This body bends between the forearm's cheeks and carries the tool's drive. Datum: where bend axis (5) and tool axis (6) cross; the tool lies toward -Z, the drive side toward -Y.

- The cheeks stand 68 mm apart; the forearm closes 78 mm behind. Travel: 125° each way.
- Drive side: a reducer's output, Ø36, ends 20 mm from the middle plane, with six M3 threads on Ø25. Next to it slides a Ø16 bearing, 5 mm wide. The fixed Ø55 case ends at 24 mm, and a 55 x 63 x 5 seal runs on it. A Ø4 pin stands 4 mm out of the output at X 12.5. At 90° of bend, a Ø4 setting pin comes through the cheek at X 33, Z -28.
- Far side: a bearing stub, Ø34 pilot, Ø50 flange seated at 26 mm, six M3 on Ø42.
- Tool side: a Ø55 reducer pilot with its face at 56 mm; behind it, from 49 mm inward, a Ø24 shaft housing and six M3 on Ø49. The housing's flange, 4 mm thick, lies under the reducer. Over the reducer goes the nose, clocked by a Ø2 pin that is pressed into this body at X -29.75.
- Two greased mitre gears, about 22 mm across, meet in the middle.

Torque peaks: 23 N·m bending, 16 N·m at the tool. 600 a year.

Two bores meet in a gear room that no tool could reach well from outside, so the room is cored. The body is sand cast in A356 on its side and bored from three sides.

It is 64 mm wide, 2 mm clear of each cheek. Its back is a round of about 41 mm radius, well short of the forearm.

On the drive side the output sits in a 36 mm pilot. Around it a 57 mm well clears the fixed case by 1 mm at rim and face, and outside that lies the 63 mm seal seat. A web 7.5 mm thick holds the Ø16 bearing in a blind seat, whose floor leaves 1.5 mm toward the gear room. With 6 mm under their heads, the web also takes the six output screws, which are reached through the far bore before the bearing stub goes in.

The far side has the 34 mm pilot with the flange sunk below the surface. Toward the tool, the 55 mm and 24 mm bores are cut from one side, so gear shaft and reducer share an axis. Two M6 ports in the round rim let grease in and out of the gear room.

CAD program (build123d, mm):

```python
"""Wrist body."""

import math
from collections import namedtuple
from functools import cache
from build123d import *

ZERO_PIN = {1: 5, 2: 5, 3: 4, 4: 4, 5: 4, 6: 3}
DRAFT = 1.2  # degrees, on sand castings
STOCK = 2  # cast on faces that are machined
LEAD_IN = 0.5
SLIP = 0.02  # comes off a pilot or journal that slides into its bore
TIGHT = 0.004
GREASE_PLUG = 6
PITCH = {3: 0.5, 4: 0.7, 5: 0.8, 6: 1, 8: 1.25, 12: 1}  # by thread; M12 x 1 serves other parts of the arm: lamp, tool sockets and air unions
CLEARANCE = {3: 3.4, 4: 4.5, 5: 5.5, 6: 6.6, 10: 11}
Turned = namedtuple("Turned", "start outside inside")
BEND_ZERO = (33, -28)
WRIST_PLAN, WRIST_HALF = [(0, 0, 41), (-38.5, -33, 4), (38.5, -33, 4)], 32
WRIST_NECK_D, WRIST_COLLAR, COLLAR_BLEND, WRIST_FACE, WRIST_ROOM = 72, 42, 5, 56, (29, 12.5)
BEND_SEAT = 46
BEND_WALL = 14
OUTER_BEARING = 45
SHAFT_SEAL = 50.5
SHAFT_SEAL_END = 53.5
GEAR_PORTS = (20, 160)
TRUNNION_CIRCLE = 42
WAVE_FITTED = 1.6
SPRING_SEAT = OUTER_BEARING - WAVE_FITTED
BEVEL_SEATS = [(16, 26), (13, SPRING_SEAT)]
TRUNNION = Turned(20, [(34 - SLIP, 26), (50, 30), (30, 39.5), (28.5, 40), (25 + TIGHT, 51), (24, SHAFT_SEAL_END)],
                  [*BEVEL_SEATS, (16, SHAFT_SEAL), (17, SHAFT_SEAL_END)])
CARTRIDGE = Turned(20, [(24 - SLIP, 49), (54.8, 53)], [*BEVEL_SEATS, (16, 53)])
NOSE_DOWEL, NOSE_DOWEL_AT = (2, 8, 4), (-29.75, 0)  # clocks the nose, and with it the zero of axis 6, to the wrist
COMPACT_D = 55
COMPACT_CIRCLE = 49
COMPACT_OUTPUT = 36
COMPACT_HEIGHT = 26
OUTPUT_CIRCLE, OUTPUT_ANGLES = {5: 25, 6: 28}, {5: range(30, 360, 60), 6: (75, 105, 165, 195, 255, 285)}
OUTPUT_DOWEL, COMPACT_DOWEL = {5: (12.5, 0), 6: (7.5, 0)}, 4
BEARINGS = {"688": (8, 10.6, 16, 5), "6805": (25, 28.8, 37, 7), "6909": (45, 53, 68, 12)}  # bore, inner ring, outside, width
SEALS = {"roll": (50, 65, 8), "bend": (55, 63, 5), "twist": (36, 42, 4), "trunnion": (30, 40, 4), "bend shaft": (10, 14, 3), "cross shaft": (10, 17, 3)}
UP = (0, 0, 1)
DOWN = (0, 0, -1)
NEAR = (0, -1, 0)
FAR = (0, 1, 0)


def polar(radius, angle, centre=(0, 0)):
    return centre[0] + radius * math.cos(math.radians(angle)), centre[1] + radius * math.sin(math.radians(angle))


def ring(diameter, count, first=0, centre=(0, 0)):
    return [polar(diameter / 2, first + 360 * k / count, centre) for k in range(count)]


def at_y(y, spots):
    return [Vector(s[0], y, s[1]) for s in spots]


def at_z(z, spots=((0, 0),)):
    return [Vector(s[0], s[1], z) for s in spots]


def facing(point, up):
    """The plane through a point that looks along up."""
    up = Vector(up).normalized()
    across = Vector(0, 1, 0) if abs(up.X) > 0.99 else Vector(1, 0, 0)
    return Plane(point, across - up * across.dot(up), up)


def wrap(circles, grow=0):
    """The face inside a band round the circles, grown all round."""
    discs = [((x, y), r + grow) for x, y, r in circles]
    if len(discs) == 1:
        return Face(Wire.make_circle(discs[0][1], Plane(Vector(*discs[0][0]))))
    pairs = list(zip(discs, discs[1:] + discs[:1]))
    normals = [math.degrees(math.atan2(b[1] - a[1], b[0] - a[0]) - math.acos((ra - rb) / math.dist(a, b))) for (a, ra), (b, rb) in pairs]
    edges = []
    for k, ((a, ra), (b, rb)) in enumerate(pairs):
        come, go = normals[k - 1], normals[k]
        turn = (go - come) % 360 if ra > 0 else -((come - go) % 360)
        edges.append(Edge.make_three_point_arc(*(polar(ra, come + turn * part, a) for part in (0, 0.5, 1))))
        edges.append(Edge.make_line(polar(ra, go, a), polar(rb, go, b)))
    return Face(Wire(edges))


def lean(depth, draft=DRAFT):
    return abs(depth) * math.tan(math.radians(draft))


def drafted(plane, circles, start, end, grow=0, edge=0, draft=DRAFT):
    """A body with that outline at start, which leans in toward end, where its edge is rounded."""
    with BuildPart() as body:
        loft([plane.offset(start) * wrap(circles, grow), plane.offset(end) * wrap(circles, grow - lean(end - start, draft))], ruled=True)
        if edge:
            fillet(body.faces().sort_by(Axis(plane.origin, plane.z_dir * (end - start)))[-1].edges(), edge)
    return body.part


def prism(plane, circles, start, end, grow=0, edge=0):
    with BuildPart() as body:
        extrude(plane.offset(start) * wrap(circles, grow), end - start, dir=plane.z_dir)
        if edge:
            ends = body.faces().filter_by(plane)
            fillet(ends[0].edges() + ends[1].edges(), edge)
    return body.part


def rod(diameter, start, end, plane=Plane.XY, centre=(0, 0)):
    return Solid.make_cylinder(diameter / 2, abs(end - start), Plane(plane.from_local_coords((*centre, min(start, end))), plane.x_dir, plane.z_dir))


def cut_away(*bodies):
    add(list(bodies), mode=Mode.SUBTRACT)


Cut = namedtuple("Cut", "kind name up spots size depth cored fit walls through", defaults=(0, False, False, 0))


def faced(name, up, centre, size, stock=STOCK + 1, walls=False):
    """A flat of that size; all within stock above it goes. With walls, the cutter stays inside it."""
    return Cut("face", name, up, [Vector(centre)], size, stock, walls=walls)


def bored(name, up, spots, diameter, depth, cored=0, fit=False):
    """A round seat with a flat floor; one that fits is H7 and has a lead-in."""
    return Cut("bore", name, up, spots, diameter, depth, cored, fit)


def drilled(name, up, spots, diameter, depth):
    return Cut("drill", name, up, spots, diameter, depth)


def reamed(name, up, spots, diameter, depth, through=0):
    """With through, the drill goes on through a wall of that thickness."""
    return Cut("ream", name, up, spots, diameter, depth, through=through)


def tapped(name, up, spots, thread, depth):
    return Cut("tap", name, up, spots, thread, depth)


def tap_drill(cut):
    """Diameter and depth of the hole under a thread or reamer."""
    if cut.kind == "ream":
        return cut.size - 0.2, max(cut.depth, cut.through) + 1
    return {8: 6.8}.get(cut.size, cut.size - PITCH[cut.size]), cut.depth + 2.5 * PITCH[cut.size]


def cutter(cut):
    """What one feature takes away, with its mouth at the origin."""
    with BuildPart() as tool:
        if cut.kind == "face":
            Box(*cut.size, cut.depth + 1, align=(Align.CENTER, Align.CENTER, Align.MIN))
        elif cut.kind == "slot":
            width, travel = cut.size[0], facing((0, 0, 0), cut.up).to_local_coords(cut.size[1])
            with BuildSketch():
                SlotCenterToCenter(travel.length, width, rotation=math.degrees(math.atan2(travel.Y, travel.X)))
            extrude(amount=-cut.depth)
        else:
            radius = cut.size / 2
            side = [(radius + LEAD_IN, 0), (radius, -LEAD_IN)] if cut.fit else [(radius, 0)]
            side.append((radius, -cut.depth))
            if cut.kind in ("tap", "ream"):
                core, deep = tap_drill(cut)
                side += [(core / 2, -cut.depth), (core / 2, -deep)]
            point = 0 if cut.kind in ("bore", "lead") else side[-1][0] / math.tan(math.radians(59))
            with BuildSketch(Plane.XZ):
                Polygon((0, 0), (0, side[-1][1] - point), *side[::-1], align=None)
            revolve(axis=Axis.Z)
    return tool.part


def machine(cuts):
    """Cuts the features from the part that is being built."""
    for cut in cuts:
        tool = cutter(cut)
        cut_away(*(facing(spot, cut.up).location * tool for spot in cut.spots))


SIDE = Plane.XZ  # the middle plane; its normal points to the drive side, -Y


def way(place, direction=UP):
    return (place * Pos(direction)).position - place.position


def dowel_hole(name, up, spots, diameter, stands_out=None):
    return reamed(name, up, spots, diameter, (stands_out or diameter) + 0.5)


def compact_holes(axis):
    return [polar(OUTPUT_CIRCLE[axis] / 2, angle) for angle in OUTPUT_ANGLES[axis]]


@cache
def wrist_blank():
    with BuildPart() as blank:
        with BuildSketch(Plane.XZ) as neck:
            Polygon((0, -WRIST_FACE - STOCK), (WRIST_NECK_D / 2, -WRIST_FACE - STOCK), (WRIST_NECK_D / 2 + 1, -WRIST_COLLAR),
                    (WRIST_NECK_D / 2 - 1, 2 - WRIST_COLLAR), (WRIST_NECK_D / 2 - 1, -30), (0, -30), align=None)
            fillet(neck.vertices().sort_by(Axis.X)[-2:], COLLAR_BLEND)
        revolve(axis=Axis.Z)
        Box(200, 2 * (WRIST_HALF + STOCK), 200, mode=Mode.INTERSECT)
        for end in (WRIST_HALF + STOCK, -WRIST_HALF - STOCK):
            add(drafted(SIDE, WRIST_PLAN, 0, end, grow=lean(WRIST_HALF)))
    return blank.part


@cache
def wrist_room():
    radius, half = WRIST_ROOM
    with BuildPart() as room:
        add(prism(SIDE, [(0, 0, radius)], -half, half, edge=4))
        add(rod(TRUNNION.outside[0][0] - 2 * STOCK - 1, -WRIST_HALF - STOCK - 1, 0, SIDE))
        add(rod(CARTRIDGE.outside[0][0] - 2 * STOCK - 1, -WRIST_FACE - STOCK - 2, 0))
    return room.part


GEAR_PLUGS = [SIDE.location * facing(polar(WRIST_PLAN[0][2] + 0.7, angle), polar(1, angle)).location for angle in GEAR_PORTS]


def gear_port_cuts():
    return [tapped("grease port", way(port), [port.position], GREASE_PLUG, WRIST_PLAN[0][2] - WRIST_ROOM[0]) for port in GEAR_PLUGS]


def wrist_cuts():
    output, seal = BEND_SEAT - COMPACT_HEIGHT, SEALS["bend"]
    (spigot, shoulder), (flange, _) = TRUNNION.outside[:2]
    barrel, floor = CARTRIDGE.outside[0]
    return [faced("reducer side", NEAR, (0, -WRIST_HALF, -9), (96, 106)),
            bored("seal seat", NEAR, [Vector(0, -WRIST_HALF, 0)], seal[1], seal[2], fit=True),
            bored("reducer 5 well", NEAR, [Vector(0, seal[2] - WRIST_HALF, 0)], COMPACT_D + 2, WRIST_HALF - seal[2] - output - 3),
            bored("reducer 5 output pilot", NEAR, [Vector(0, -output - 3, 0)], COMPACT_OUTPUT, 3, fit=True),
            bored("sliding bearing seat", NEAR, [Vector(0, -output, 0)], BEARINGS["688"][2], output - BEND_WALL, fit=True),
            dowel_hole("reducer 5 output dowel", NEAR, at_y(-output, [OUTPUT_DOWEL[5]]), COMPACT_DOWEL),
            reamed("axis 5 zero pin", NEAR, at_y(-WRIST_HALF, [BEND_ZERO]), ZERO_PIN[5], 6),
            drilled("reducer 5 output screws", NEAR, at_y(-output, compact_holes(5)), CLEARANCE[3], 8),
            faced("trunnion side", FAR, (0, WRIST_HALF, -9), (96, 106)),
            bored("trunnion seat", FAR, [Vector(0, WRIST_HALF, 0)], flange + 2, WRIST_HALF - shoulder, spigot - 6),
            bored("trunnion pilot", FAR, [Vector(0, shoulder, 0)], round(spigot), shoulder - WRIST_ROOM[1] + 1, spigot - 6, fit=True),
            bored("screw seats", FAR, at_y(-WRIST_ROOM[1], compact_holes(5)), 6, BEND_WALL - WRIST_ROOM[1]),
            tapped("trunnion screws", FAR, at_y(shoulder, ring(TRUNNION_CIRCLE, 6)), 3, 8),
            faced("nose seat", DOWN, (0, 0, -WRIST_FACE), (76, 76), 5),
            bored("reducer 6 pilot", DOWN, at_z(-WRIST_FACE), COMPACT_D, WRIST_FACE - floor, barrel - 6, fit=True),
            bored("cartridge bore", DOWN, at_z(-floor), round(barrel), floor - 24, barrel - 6, fit=True),
            reamed("nose dowel", DOWN, at_z(-WRIST_FACE, [NOSE_DOWEL_AT]), NOSE_DOWEL[0], NOSE_DOWEL[2]),
            tapped("nose screws", DOWN, at_z(-floor, ring(COMPACT_CIRCLE, 6, 30)), 3, 9)]


with BuildPart() as body:
    add(wrist_blank())
    cut_away(wrist_room())
    machine(wrist_cuts() + gear_port_cuts())

result = body.part
```
